A sheet-metal trough for an energy chain hangs beside a robot's lift housing. A square arm carries it at two screws. A third M6 screw, above the arm, keeps the trough from tilting, and it needs something around it so that tightening does not pull the sheet in.

The housing's side face is the datum. The trough's wall lies parallel to it, 62 mm away. The M6 screw crosses the gap at right angles. Below its axis, the arm's top is 42 mm away; above, the edge of a switch plate begins at 15 mm. Allow for 9 kN of screw tension. The chain's own pull is small beside that. The part moves with the robot, indoors, and is fitted by hand while the screw is passed through. 40 a year.

This is a spacer in pure compression, so a piece of tube sawn to 62 mm is enough. At 40 a year, stock tube that needs only a square cut at each end is the cheapest form.

The tube is 12 mm outside with a 2.5 mm wall. Its 7 mm bore passes the M6 screw with 0.5 mm all round, which keeps the tube nearly centred yet easy to thread on by hand. The ring's area is π/4 × (12² − 7²) = 75 mm², so 9 kN gives 121 MPa, which 6063-T6 carries.

The outside stays 9 mm clear of the switch plate's edge. Both ends are plain: the screw locates the tube, so it needs no thread, flange or shoulder. It is painted.

The model, in CadQuery:

```python
"""Trough stay."""

import cadquery as cq

HOUSING_X = (-102, 80)
CHEEK_T = 28
TROUGH_W = 114
STAY = (12, 2.5)
LIFT_CHAIN_AT = (227, -390, 1241)
CHEEK_OUT = (HOUSING_X[0] - CHEEK_T, HOUSING_X[1] + CHEEK_T)
TROUGH_LEFT = LIFT_CHAIN_AT[0] - TROUGH_W / 2
TROUGH_ARM_L = TROUGH_LEFT - CHEEK_OUT[1]

stay = (
    cq.Workplane("XY")
    .circle(STAY[0] / 2)
    .circle(STAY[0] / 2 - STAY[1])
    .extrude(TROUGH_ARM_L)
)

result = stay
```
